An orchard robot finds its heading from two satellite antennas. This part holds the front one above the instrument rack.

- It stands against the front face of a level aluminium rail, a 40 x 40 mm slotted profile with an 8 mm slot along the middle of that face.
- The antenna's steel adapter sits on top. It has a 50 mm flange over a round spigot, 30 mm in diameter and 8 mm long. The flange must seat 62 mm above the rail's middle, level with the rear antenna.
- Antenna and adapter weigh under 1 kg. The antenna's top is 142 mm above the rail's middle, where branches brush it with up to 50 N.
- It must come off for transport with one tool, and be easy to set upright.

30 a year, for outdoor use.

The adapter's spigot suggests a tube. A 35 x 35 x 2 mm square section has a 31 mm bore that takes it, and a flat side to lie against the rail. It is S235, so the steel adapter can be welded on.

One M8 screw into a slot nut holds it, which makes it quick to remove and lets it be turned upright before tightening. A branch twists it with 50 x 0.142 = 7 N m. At 8 kN of clamping and a friction of 0.15 on a mean radius of 6 mm, the joint holds about as much. A harder blow from the side turns the mast instead of bending it, and it is set upright again. One from ahead or behind cannot turn it about the screw; there 50 N puts only about 4 N/mm2 on the drilled section.

That clamping would dent a 2 mm wall, so the cross hole is 14.2 mm and takes a sleeve, 14 mm in diameter and 35 mm long. The screw's 13 mm head presses on the sleeve alone, so the sleeve is welded to the tube's front wall and ground flush; left loose, it would let the mast swing. The hole lies 62 mm from the top, which sets the antenna's height. The tube is 172 mm long and runs on 110 mm below the screw. Sawing and one drilled hole are all it needs before welding.

CAD program (CadQuery, mm):

```python
"""Front mast, upright along z, with the rail behind it at -y. The origin is the middle of its foot, 110 mm below the rail's middle.
RACK_Z (the rail's middle), MAST_TOP and STUB_FOOT are heights above the ground."""

import cadquery as cq

RACK_Z = 1310
MAST = (35, 35, 2)
MAST_TOP = 1372
STUB_FOOT = 1200
CRUSH = {5: 8, 6: 12, 8: 14}  # where a screw crosses a hollow section, a sleeve of this diameter keeps the walls apart
CRUSH_HOLE = {d: round(outside + 0.2, 1) for d, outside in CRUSH.items()}


def box_section(w, h, wall, length):
    """A hollow bar with rounded corners that stands on the origin."""
    on_base = (True, True, False)
    outside = cq.Workplane("XY").box(w, h, length, centered=on_base).edges("|Z").fillet(2 * wall)
    inside = cq.Workplane("XY").box(w - 2 * wall, h - 2 * wall, length, centered=on_base).edges("|Z").fillet(wall)
    return outside.cut(inside)


cross_hole = (
    cq.Workplane("XZ", origin=(0, 0, RACK_Z - STUB_FOOT))
    .circle(CRUSH_HOLE[8] / 2)
    .extrude(50, both=True)
)
mast = box_section(*MAST, MAST_TOP - STUB_FOOT).cut(cross_hole)

result = mast
```
